A drone's flight electronics need a tray over a deck window that is 220 mm wide and 100 mm long. From the window's middle, M3 screws pass through the deck at (±55, ±56). The tray carries a flight controller, 60 x 72 mm, in the middle, and a 34 x 54 mm radio unit centred 49 mm to each side; they are stuck down and weigh 175 g together. Their sockets face both long edges, spread over 57 mm each side of the middle, and 3 mm leads must drop from them through the window. Motor plugs also go down through the window, and need 30 mm free at each end of it. The controller contains a compass. 150 a year.

The compass rules out steel, and leads and sockets are safer over a plate that doesn't conduct. Phenolic laminate answers both. The load is under 2 N, so 3 mm of it is ample, and it is drilled and routed from sheet.

The plate is 150 mm wide. That carries the two radio units, which reach 66 mm from the middle, and leaves 35 mm of window free at each end for the plugs. Its length of 124 mm spans the window and puts 6 mm of plate beyond the screws' centres.

Two slots, 124 x 8 mm, lie 47 mm each side of the middle. They start 7 mm beyond the controller's ends, so a lead leaves its socket straight, bends once and drops. They are long enough for the outermost sockets. The strip outside each slot is 11 mm wide and rests on the deck, which supports it at the screws.

The model, in CadQuery:

```python
"""Avionics plate."""

import cadquery as cq

CLEAR = {2.5: 2.9, 3: 3.4, 4: 4.5, 5: 5.5, 6: 6.6}
SHEET_T = 3  # all routed plates
TRAY, TRAY_SCREWS, TRAY_SLOT, TRAY_SLOT_Y = (150, 124), (110, 112), (124, 8), 47

windows = (
    cq.Workplane("XY")
    .pushPoints([(0, s * TRAY_SLOT_Y) for s in (1, -1)])
    .rect(*TRAY_SLOT)
    .extrude(SHEET_T)
    .edges("|Z")
    .fillet(3.5)
)

plate = (
    cq.Workplane("XY")
    .rect(*TRAY)
    .extrude(SHEET_T)
    .edges("|Z")
    .fillet(6)
    .cut(windows)
    .faces(">Z")
    .workplane(origin=(0, 0, SHEET_T))
    .rarray(*TRAY_SCREWS, 2, 2)
    .hole(CLEAR[3])
)

result = plate
```
